Please design the cap-like cover that sits on a spray drone's plastic tank and locates the tank under the hub. Heights are from the tank's roof, positions from its centre.

The tank's top is eight-sided: 334 × 166 mm at the roof, widening to 368 × 194 mm at 28 mm below it. Its corners are cut off at 45 degrees, by 55 mm along each side at the roof and by 64 mm at the lower level; the upright edges are rounded by 16 mm, the roof's edge by 6 mm. A broader shoulder begins 16 mm below the roof, and the cover must stay above that. The hub is a 1.5 mm plate; its flat underside is 5.35 mm above the roof, with a round hole of 48.5 mm in the centre; a circuit board lies 12.9 mm above the roof. Foam pads, 5 mm thick, hang under the hub at x = ±141 mm and must be pressed. A vent boss of 16 mm stands on the roof at (86, 68). The full tank pushes sideways with up to 35 N at the hole. Strong sun and chemicals. 200 a year.

A wide, thin shell at 200 a year suits thermoforming over a single tool. ASA keeps its colour and toughness in sunlight.

The inside follows the tank's tapered top with 0.5 mm of play at the sides, and rests on the roof. The edge is trimmed 15 mm below the roof, 1 mm above the shoulder.

With a 2 mm wall, 3.35 mm is left under the hub, so the 5 mm pads are squeezed by 1.65 mm and hold the tank down without rattling.

A hollow spigot, 48 mm across at its root, rises through the hub's hole. It tapers by 3 degrees so that it leaves the tool, which gives 0.4 to 0.5 mm of play all round at the plate. Its top is 11 mm above the tank's roof, 1.9 mm below the board. A 19 mm hole clears the vent boss by 1.5 mm.

CAD program (CadQuery, mm):

```python
"""Tank cover, the way up it is worn; z = 0 is the tank's floor, 162 mm below its roof."""

import math
import cadquery as cq

TANK_EDGE = 8
TANK_CROWN = [(134, 184, 97, 64), (162, 167, 83, 55)]
TANK_ROOF = TANK_CROWN[-1][0]
BOSS_CLEAR = 19
BREATHER_AT = (86, 68)
LID_T, LID_PLAY, LID_FROM = 2, 0.5, 147
SPIGOT_D = 48
SPIGOT_H = 9
SPIGOT_EDGE = 2
SPIGOT_DRAFT = 3


def rounded_polygon(points, radius, z):
    outline = cq.Wire.makePolygon([cq.Vector(x, y, z) for x, y in points], close=True)
    return outline.fillet2D(radius, outline.Vertices())


def mirrored_outline(half):
    return [*[(x, -y) for x, y in half], *half[::-1]]


def faceted_body(rows, inset, edge):
    """Lofted through two eight-sided rows, set in by inset on all sides, with its edges rounded."""
    flats = [(x, y, (x + y - corner) / math.sqrt(2)) for _, x, y, corner in rows]
    height = rows[1][0] - rows[0][0]
    slopes = [(q - p) / height for p, q in zip(*flats)]

    sections = []
    for row, sizes, lift in zip(rows, flats, (inset, -inset)):
        x, y, diagonal = [size + s * lift - inset * math.hypot(1, s) for size, s in zip(sizes, slopes)]
        corner = x + y - diagonal * math.sqrt(2)
        outline = mirrored_outline([(-x, y - corner), (corner - x, y), (x - corner, y), (x, y - corner)])
        sections.append(rounded_polygon(outline, 2 * TANK_EDGE - inset, row[0] + lift))

    return (
        cq.Workplane(obj=cq.Solid.makeLoft(sections, True))
        .faces("<Z").edges().fillet(edge - inset)
        .faces(">Z").edges().fillet(edge - inset)
    )


def lid_body(grow):
    """The top cover's inside, or grown by its wall; it seats on the tank's crown, and its spigot enters the hub plate."""
    cap = faceted_body([(z, x + LID_PLAY, y + LID_PLAY, corner) for z, x, y, corner in TANK_CROWN], -grow, TANK_EDGE - 2)
    roof = TANK_ROOF + grow
    spigot = (
        cq.Workplane("XY", origin=(0, 0, roof))
        .circle(SPIGOT_D / 2 - LID_T + grow)
        .extrude(SPIGOT_H, taper=SPIGOT_DRAFT)
    )
    return (
        cap.union(spigot)
        .faces(">Z").edges().fillet(SPIGOT_EDGE + grow)
        .edges(cq.selectors.NearestToPointSelector((0, 0, roof)))
        .fillet(SPIGOT_EDGE + LID_T - grow)
    )


outside, inside = lid_body(LID_T), lid_body(0)
below = cq.Workplane("XY").box(400, 400, LID_FROM, centered=(True, True, False))
breather = cq.Workplane("XY", origin=(*BREATHER_AT, TANK_ROOF)).circle(BOSS_CLEAR / 2).extrude(LID_T)

result = outside.cut(below).cut(inside).cut(breather)
```
